This part hangs a caster's brake pedal behind the fork. Datum: the midpoint between two 3 mm rivets, 10 mm apart across the caster, on the underside of the fork's shelf. The fork is 24.4 mm wide inside, with 3.2 mm corner radii. The pedal's pin lies 21 mm behind and 6 mm below the datum, 4.5 mm thick at one end and 3.5 at the other; the pedal's boss is 18.9 mm wide and 8 mm across. Released, the pad's front edge rests level with the datum, 6 mm behind it, pressing with up to 230 N. Fully trodden, a 12 mm wide flat on the pedal, running from 17.4 behind and 5.2 below to 15.4 behind and 7.3 below, needs a stop for about 340 N. A brake leaf, riveted underneath, slopes down at 38° from 7.6 mm behind. Wet floors; 300,000 a year.

Two cheeks and a back make a channel, which I bend from 2 mm DC01. The inner bend radius is only 1 mm, half the thickness, so the steel must be soft. The cheeks stand 19.5 mm apart, giving the boss 0.3 mm a side, and the outside width of 23.5 fits within the fork. Their rear ends are rounded at about 6 mm about the pin, so the pad can swing past them.

The back runs on to 9 mm behind the datum, under the pad's front edge, and so forms the upper stop. From its middle a tongue, 12 mm wide, slopes down at 45° over the leaf and meets the pedal's flat end-on, where sheet is stiffest.

The pin holes differ, 4.65 and 3.65 mm, to suit its two ends. A progressive die makes the part; the tongue is the stub of the carrier, so it costs no extra metal. Zinc plating follows.

The model, in OpenSCAD:

```openscad
// Bracket.

$fn = 96;

RIVET_PLAY = 0.15;
RIVET_PITCH = 10;
RIVET_D = 3;
BRACKET_T = 2;
BRACKET_GAP = 19.5;
BRACKET_BEND = 1;
BRACKET_FRONT = 7.5;
BRACKET_BACK = -9;  // the back runs on under the pad and is the released pedal's stop
TONGUE_W = 12;
TONGUE_KNEE = -10.5;
TONGUE_SLOPE = 45;
TONGUE_L = 8.6;  // the tongue's end is the trodden pedal's stop
TONGUE_R = 1;
CHEEK_R = 6;
CHEEK_WAIST = [-14.5, -10.5];
CHEEK_FRONT = -8.5;
PIVOT_ARM = -21;
PIVOT_D = 4.5;
PIVOT_NECK = 3.5;

eps = 0.01;
side = BRACKET_GAP / 2 + BRACKET_T;
foot = -2 * (BRACKET_T + BRACKET_BEND);

function polar(length, angle) = length * [cos(angle), sin(angle)];

function unit(v) = v / norm(v);

// The arc of radius r that rounds corner b between its neighbours a and c.
function corner_arc(a, b, c, r) =
    r == 0 ? [b] :
    let (
        u = unit(a - b),
        v = unit(c - b),
        half = acos(u * v) / 2,
        centre = b + unit(u + v) * r / sin(half),
        start = b + u * r / tan(half) - centre,
        turn = sign(cross(v, u)) * (180 - 2 * half),
        steps = ceil(abs(turn) * $fn / 360)
    )
    [for (i = [0 : steps]) centre + polar(r, atan2(start[1], start[0]) + turn * i / steps)];

// A polygon with its corners given as [x, y, radius].
module rounded_polygon(corners) {
    n = len(corners);
    points = [for (c = corners) [c[0], c[1]]];
    polygon([
        for (i = [0 : n - 1])
            each corner_arc(points[(i + n - 1) % n], points[i], points[(i + 1) % n], corners[i][2])
    ]);
}

// The free edge of a cheek as [x, z, radius], from the slit at the rear end of its bend round the eye to the front.
function cheek_corners() =
    let (
        bend_z = -BRACKET_T - BRACKET_BEND,
        run = CHEEK_WAIST[0] - PIVOT_ARM,
        rise = CHEEK_WAIST[1] + CHEEK_R,
        slope = asin(CHEEK_R / norm([run, rise])) + asin(rise / norm([run, rise])),
        rear = PIVOT_ARM - CHEEK_R,
        heel = -CHEEK_R - CHEEK_R * tan(45 + slope / 2)
    )
    [
        [BRACKET_BACK, bend_z, 0],
        [BRACKET_BACK, 0, 0],
        [rear, 0, CHEEK_R - 0.01],
        [rear, heel, CHEEK_R - 0.01],
        [each CHEEK_WAIST, 20],
        [BRACKET_FRONT, CHEEK_FRONT, 1.5],
        [BRACKET_FRONT, bend_z, 0],
    ];

// the back and its two bends
module back() {
    translate([BRACKET_BACK, 0, 0])
        rotate([90, 0, 90])
            linear_extrude(BRACKET_FRONT - BRACKET_BACK)
                rounded_polygon([
                    [-side, foot, 0],
                    [-side, 0, BRACKET_T + BRACKET_BEND],
                    [side, 0, BRACKET_T + BRACKET_BEND],
                    [side, foot, 0],
                    [side - BRACKET_T, foot, 0],
                    [side - BRACKET_T, -BRACKET_T, BRACKET_BEND],
                    [BRACKET_T - side, -BRACKET_T, BRACKET_BEND],
                    [BRACKET_T - side, foot, 0],
                ]);
}

// the tongue slopes down over the leaf, and takes the pedal's flat end-on
module tongue() {
    knee = [TONGUE_KNEE, 0];
    inner_knee = knee + [BRACKET_T * tan(TONGUE_SLOPE / 2), -BRACKET_T];
    tip = knee + polar(TONGUE_L, 180 + TONGUE_SLOPE);
    rotate([90, 0, 0])
        linear_extrude(TONGUE_W + 2 * TONGUE_R, center = true)
            rounded_polygon([
                [BRACKET_BACK + eps, 0, 0],
                [each knee, BRACKET_T + BRACKET_BEND],
                [each tip, 0],
                [each (tip + polar(BRACKET_T, TONGUE_SLOPE - 90)), 0],
                [each inner_knee, BRACKET_BEND],
                [BRACKET_BACK + eps, -BRACKET_T, 0],
            ]);
}

// its sides run round into the back
module tongue_sides() {
    for (way = [-1, 1])
        translate([BRACKET_BACK - CHEEK_R, way * (TONGUE_W + 3 * TONGUE_R) / 2, -TONGUE_L])
            linear_extrude(TONGUE_L + eps)
                offset(r = TONGUE_R)
                    offset(delta = -TONGUE_R)
                        square([2 * CHEEK_R, 3 * TONGUE_R], center = true);
}

module cheeks() {
    for (y = [-BRACKET_GAP / 2, side])
        translate([0, y, 0])
            rotate([90, 0, 0])
                linear_extrude(BRACKET_T)
                    rounded_polygon(cheek_corners());
}

module pivot_holes() {
    for (hole = [[1, PIVOT_D], [-1, PIVOT_NECK]])
        translate([PIVOT_ARM, 0, -CHEEK_R])
            rotate([hole[0] * 90, 0, 0])
                cylinder(h = side + eps, d = hole[1] + RIVET_PLAY);
}

module rivet_holes() {
    for (y = [-RIVET_PITCH / 2, RIVET_PITCH / 2])
        translate([0, y, -BRACKET_T - eps])
            cylinder(h = BRACKET_T + 2 * eps, d = RIVET_D + RIVET_PLAY);
}

module bracket() {
    difference() {
        union() {
            back();
            difference() {
                tongue();
                tongue_sides();
            }
            cheeks();
        }
        pivot_holes();
        rivet_holes();
    }
}

bracket();
```
